When a fuse is swung open under load, a small interrupter breaks the arc. I need the closed tube behind it, which cools the gas and lets it out sideways. Volume is 1,200 a year.

Measure from the bracket face on which the tube's mouth seats. An M24 × 1.5 male thread, 12 mm long, projects from that face. Screwing the tube on must clamp the bracket.

Inside, a spring 18 mm across pushes a plastic slider, whose head is 19.5 × 4.76 mm. The head travels 150 mm and must be stopped with its end 168.2 mm from the face. It returns with about 3 J. An insulating panel stands behind; because the tube is live at up to 17 kV, nothing may reach past 173 mm. Outward edges should be rounded against corona.

The tube needs a fine thread, a smooth bore and a flat floor on one axis, so it is turned from free-cutting brass C360, which also stands the hot gas.

A 21 mm bore leaves 0.46 mm at the corners of the slider's head: close enough to guide it, loose enough for gas to pass. The floor lies at 168.2 mm and is the slider's stop. It is 4 mm thick, which ends the tube at 172.2 mm, just inside the limit.

The outside is 30 mm, a 4.5 mm wall that soaks up heat and still leaves 3 mm round the thread. The closed end has a 6 mm radius against corona.

Five 4 mm holes, 20 mm apart, are drilled through both walls, the first 78 mm from the mouth. Gas must therefore pass along the cool spring and wall before it leaves.

The part in OpenSCAD (millimetres):

```openscad
// Muffler. The arc's gas cools on its wall and on the reset spring, and leaves sideways. Its floor stops the trailer.

$fn = 96;
eps = 0.01;

PLATE = 4.76;
TRAILER_HEAD = [19.5, 5];
HOUSING_Y = [120, 243];
PLUG_THREAD = 24;
PLUG_FLANGE = [34, 9];
PLUG_WEB = 4;
PLUG_SPIGOT = [30, 16];
PLUG_FACE = HOUSING_Y[1] - PLUG_SPIGOT[1];
BRACKET_Y = HOUSING_Y[1] + PLUG_FLANGE[1];
RESET_SPRING_FITTED_LENGTH = 189;
MUFFLER_D = 30;
MUFFLER_BORE = 21;
MUFFLER_WALL = 4;
MUFFLER_THREAD = 14;
MUFFLER_VENTS = [4, 20, 5];  // the vents' size, pitch and number
MUFFLER_ROUNDING = 6;
MUFFLER_Y = [BRACKET_Y + PLATE, PLUG_FACE + PLUG_WEB + RESET_SPRING_FITTED_LENGTH + TRAILER_HEAD[1]];  // mouth and floor

// Points of an arc about a centre, from one angle to another.
function arc(centre, radius, from, to, steps = 24) =
    [for (i = [0 : steps]) let (a = from + (to - from) * i / steps) centre + radius * [cos(a), sin(a)]];

module muffler() {
    mouth = MUFFLER_Y[0];
    floor_y = MUFFLER_Y[1];
    end = floor_y + MUFFLER_WALL;
    vent = MUFFLER_VENTS[0];
    pitch = MUFFLER_VENTS[1];
    count = MUFFLER_VENTS[2];
    r = MUFFLER_D / 2;

    // The muffler's axis lies along y. The bracket face, on which its mouth seats, is at y = 256.76.
    rotate([-90, 0, 0])
        difference() {
            rotate_extrude()
                polygon(concat(
                    [[MUFFLER_BORE / 2, mouth], [r, mouth]],
                    arc([r - MUFFLER_ROUNDING, end - MUFFLER_ROUNDING], MUFFLER_ROUNDING, 0, 90),
                    [[0, end], [0, floor_y], [MUFFLER_BORE / 2, floor_y]]
                ));

            // M24 x 1.5
            translate([0, 0, mouth - eps])
                cylinder(d = PLUG_THREAD, h = MUFFLER_THREAD + 2.5 + eps);

            for (k = [0 : count - 1])
                translate([0, 0, floor_y - pitch * (k + 0.5)])
                    rotate([0, 90, 0])
                        cylinder(d = vent, h = 2 * (r + eps), center = true);
        }
}

muffler();
```
